A carriage on a linear slide must tell two sensors that it nears the end of its travel, one at each side, and this part trips them. It hangs from the carriage's 8 mm plate by two M3 screws from above, 16 mm apart along the travel and 6 mm in from the plate's edge. One sensor is a fork, whose slot lies 10.5 to 16.5 mm in from that edge and ends 29 mm below the plate; the other is inductive, with its face 16.5 mm in. Both are centred 22 mm below the plate. After tripping, the carriage can run on 15 mm to a buffer and press it in by 9 mm, and the signal must last. 80 a year, for indoor use.

The inductive sensor needs metal and the fork needs something opaque, so one steel part serves both. It is sawn from standard 30 x 20 x 3 angle, 30 mm long, its legs trimmed to 28 and 15 mm, tapped and painted.

The length comes from the overrun: 15 + 9 = 24 mm after the trip, so a 30 mm flag still covers the sensor with the buffer fully pressed.

The hanging leg is 3 mm thick and stands in the middle of the 6 mm slot, with 1.5 mm free on each side. The same position leaves 1.5 mm to the inductive sensor's face. It reaches 28 mm down, past the sensors' centres and 1 mm short of the slot's end.

The 15 mm leg lies under the plate and ends flush with its edge. Its two M3 threads have 3 / 0.5 = 6 turns, so the screws go in from above without nuts.

The part in build123d (millimetres):

```python
"""Switch flag: y runs down from the plate's underside, x outward to the plate's edge at x = 15, and z along the travel."""

from build123d import *

FLAG_SCREWS = [(9, -8), (9, 8)]
FLAG = (15, 28, 3, 30)  # angle: legs, wall, length
X, Y, Z = Vector(1, 0, 0), Vector(0, 1, 0), Vector(0, 0, 1)


def seat(at, out, across=None):
    """A place on a face, with its z pointing out of the face."""
    return Location(Plane(at, x_dir=across or (Z if abs(out.X) else X), z_dir=out))


def on_y(y, points, way):
    return [seat((x, y, z), Y * way) for x, z in points]


def rod(start, end, d):
    run = Vector(end) - Vector(start)
    return Solid.make_cylinder(d / 2, run.length, Plane(start, z_dir=run))


def drilled(places, d, depth, above=0.0):
    return [place * rod((0, 0, -depth), (0, 0, above), d) for place in places]


def cut(*tools):
    for tool in tools:
        add(tool, mode=Mode.SUBTRACT)


with BuildPart() as flag:
    with BuildSketch():
        Rectangle(FLAG[0], FLAG[2], align=Align.MIN)
        Rectangle(FLAG[2], FLAG[1], align=Align.MIN)
    extrude(amount=FLAG[3] / 2, both=True)
    cut(drilled(on_y(0, FLAG_SCREWS, -1), 3, FLAG[2]))

result = flag.part
```
